Both ends of a telescope's tilt joint show a bolt in an open bore. I need a cover that a worker pushes in by hand and that stays put in use, but can be prised out for adjusting the nut.

Take the flat outer face as zero. The face is about 39.5 mm across at the nut's end; at the other end it is broader, and its edge stays at least 21 mm from the bore's axis. The bore is 33 mm, with a groove of 34.3 mm diameter from 7.3 to 10.3 mm deep. Nut and washer occupy the middle 30 mm of the bore. At one end the 10 mm bolt stands 3 mm out of the face, and the nut's 15 mm collar 1.4 mm. The same cover must suit both ends.

There is no load except knocks and the pull of a fingernail. It is seen from all sides and stands in sunlight. Two per telescope makes 60,000 a year.

Sunlight and a visible surface lead to ASA, moulded with its snap arms in one piece. The dome is 40 mm across, so it just hides the edge of the smaller face and lies within the broader one, and 7 mm high. Inside it leaves 4.6 mm, which clears the bolt's end by 1.6 mm.

Four arms, each about 6 mm wide, run down the bore outside the washer. Their barbs reach 0.45 mm behind the bore's edge. Bending an arm 1.25 mm thick by that much over nearly 8 mm strains it about 1.4 %, which ASA takes for a few fittings. The barbs' rear faces slope at 45 degrees, so a firm pull releases them; the gentler slope in front lets them in by hand. Two slides in the mould form the barbs.

The model, in FreeCAD:

```python
"""Pivot cap."""

import math

import FreeCAD as App
import Part
from FreeCAD import Vector

DRAFT = 1
EYE_R = 20
CAP_SEAT = 33
CAP_GROOVE = (7.3, 10.3)


def turned(*corners):
    points = [Vector(x, 0, z) for x, z in corners]
    profile = Part.Face(Part.makePolygon(points + points[:1]))
    return profile.revolve(Vector(0, 0, 0), Vector(0, 0, 1), 360)


def fillet_rim(shape, rim_radius, fillet_radius):
    edges = [
        e for e in shape.Edges
        if not e.Degenerated
        and isinstance(e.Curve, Part.Circle)
        and abs(e.Curve.Radius - rim_radius) < 0.01
    ]
    return shape.makeFillet(fillet_radius, edges)


def make_pivot_cap():
    r, (catch, end) = CAP_SEAT / 2 - 0.1, CAP_GROOVE
    # four snap arms
    ring = turned((r, 0), (r - 0.03, 0.13 - catch), (r + 0.55, -catch - 0.45), (r + 0.55, -catch - 0.9), (r - 0.3, 0.3 - end), (r - 1.05, 0.3 - end), (r - 1.25, 0))
    tip = 5 - end * math.tan(math.radians(DRAFT))
    block = Part.makeWedge(-5, 0, -5, -tip, -tip, 5, end, 5, tip, tip)
    block = block.rotated(Vector(0, 0, 0), Vector(1, 0, 0), -90)
    arms = [ring.common(block.translated(Vector(x, y, 0))) for x in (-14, 14) for y in (-14, 14)]
    cap = turned((0, 6.2), (8, 6.2), (9, 7), (12, 7), (13.5, 5.9), (19.5, 5), (EYE_R, 0), (r - 1.25, 0), (r - 1.6, 3.4), (11, 4.8), (0, 4.6))
    cap = fillet_rim(cap, 12, 1.5)
    cap = fillet_rim(cap, 19.5, 3.5)
    return cap.multiFuse(arms).removeSplitter()


result = make_pivot_cap()
Part.show(result)
```
